Design the piece that joins a robot's forearm tube to the joint that rolls it. The joint's output face is the datum, and the forearm points to plus.

The output is a 74.9 mm disc with eight M4 threads on a 38 mm circle, first at 22.5°, and a 4 mm dowel on the same circle at 0°, 3 mm proud. An O-ring in its face lies between 70 and 73 mm. Wires leave through a 14 mm hole, whose plastic liner has a lip 15.8 mm wide that stands 0.5 mm proud of the face. A fixed ring, 100 mm outside, ends 7 mm behind the face and must not be touched. The zero position has to be visible there, at 180°.

The tube is 6061, 98 mm outside and 93 inside. It starts at plus 13 and is 301 long; screws are driven through it. The joint to the tube must be permanent and watertight. Loads: 130 N m bending, 107 N m torque. Coolant outside. 400 a year.

Everything is round about one axis, so I turn it from 6061 bar, the tube's alloy, and weld it to the tube. A spigot of 92.7 mm, 6 long, centres the tube and backs the weld.

The joint's disc enters a 75 mm recess 3.5 deep. The disc is 0.5 mm in when the dowel reaches its 4.1 hole. The 0.5 mm chamfers on both edges still leave play there, so the recess centres the forearm only 0.5 mm further on; guide it by hand until then. The plate behind is 6.5 mm thick, spot-faced to 5 under the screw heads, and flat where the O-ring bears. Bending pulls the worst screw with 4 × 130 / (8 × 0.038) = 1.7 kN. Torque asks 107 / 0.019 / 8 = 0.7 kN of friction from each. Both are within reach of a class 12.9 M4.

A 19 mm hole clears the wires and the liner's lip. Ahead of the plate the bore opens to 86, so a long key reaches all eight heads. The rim stops 1 mm short of the fixed ring, and a 3 mm notch in it marks zero.

The model, in CadQuery:

```python
"""Forearm root. Z = 0 is the joint's seat in its housing; the output face, the brief's datum, is at z = 45."""

import math
import cadquery as cq

J4_SEAM = 164
SEAM_GAP = 1
DOWEL_PLAY = 0.1
LEAD_IN = 0.5
EDGE = 0.3
SPOT_FACE = 1.5
DOWEL_PROUD = 3
CLEARANCE = {2: 2.4, 2.5: 2.9, 3: 3.4, 4: 4.5, 5: 5.5, 6: 6.6, 8: 9, 12: 13.5}
HEAD_SEAT = {2.5: 5, 3: 6, 4: 8, 6: 12, 8: 15}
TUBE_D, TUBE_WALL, TUBE_START, TUBE_SPIGOT = 98, 2.5, 184, 6
COLLAR_BORE = 86
MARK_D = 3
MARK_LENGTH = 7
MARK_ANGLES = (180, -90, 0, 180, -90, 180)  # at each axis, a notch in the turning link meets one in the fixed link at zero

# The size 20 joint drive. Z runs from its seat in the housing toward the output
screw = 3
stack = (4, 3, 3, 15, 9)  # thicknesses: cartridge flange, end shield, flexspline brim, roller bearing, circular spline
boss_d, link_circle, link_screw, link_screws, plate, dowel, dowel_circle = 75, 38, 4, 8, 5, 4, 38
bore = 14

# Levels ahead of the seat
spline_top = sum(stack) + 1
mouth = spline_top + screw
face = mouth + max(7, screw + 2)
hub_room = face - LEAD_IN - DOWEL_PROUD  # the output's edge is inside the link's pilot by one lead-in when the dowel enters
hub_back = face + plate + SPOT_FACE

ROOT_END = mouth + TUBE_START - J4_SEAM
ROOT_MARK = (TUBE_D / 2, MARK_ANGLES[3])


def corners(outline):
    """A closed outline of (diameter, z) or (diameter, z, chamfer) as plain (diameter, z) corners."""
    points = []
    for k, (d, z, *chamfer) in enumerate(outline):
        if not chamfer:
            points.append((d, z))
            continue
        for next_d, next_z, *_ in (outline[k - 1], outline[(k + 1) % len(outline)]):
            share = chamfer[0] / math.hypot((next_d - d) / 2, next_z - z)
            points.append((d + (next_d - d) * share, z + (next_z - z) * share))
    return points


def forearm_root_outline():
    start, spigot, top = mouth + SEAM_GAP, TUBE_D - 2 * TUBE_WALL - 0.3, ROOT_END + TUBE_SPIGOT
    return [
        (spigot, top, LEAD_IN), (spigot, ROOT_END), (TUBE_D, ROOT_END), (TUBE_D, start, EDGE),
        # The recess over the drive's output: room over its seal, the pilot, and the cable hole
        (COLLAR_BORE, start), (COLLAR_BORE, hub_room), (boss_d, hub_room, LEAD_IN), (boss_d, face), (bore + 5, face),
        (bore + 5, hub_back, 1), (COLLAR_BORE, hub_back, 2), (COLLAR_BORE, top, EDGE),
    ]


def make_forearm_root():
    root = (
        cq.Workplane("XZ")
        .polyline([(d / 2, z) for d, z in corners(forearm_root_outline())])
        .close()
        .revolve(360, (0, 0, 0), (0, 1, 0))
    )

    # Link screws and dowel
    root = (
        root.copyWorkplane(cq.Workplane("XY", origin=(0, 0, hub_back)))
        .polarArray(link_circle / 2, 180 / link_screws, 360, link_screws)
        .cboreHole(CLEARANCE[link_screw], HEAD_SEAT[link_screw], SPOT_FACE, depth=hub_back - face)
        .pushPoints([(dowel_circle / 2, 0)])
        .hole(dowel + DOWEL_PLAY, depth=hub_back - face)
    )

    # Zero mark
    radius, angle = ROOT_MARK
    a = math.radians(angle)
    mark = (
        cq.Workplane("XY", origin=(0, 0, mouth + SEAM_GAP))
        .center(radius * math.cos(a), radius * math.sin(a))
        .circle(MARK_D / 2)
        .extrude(MARK_LENGTH)
    )
    return root.cut(mark)


result = make_forearm_root()
```
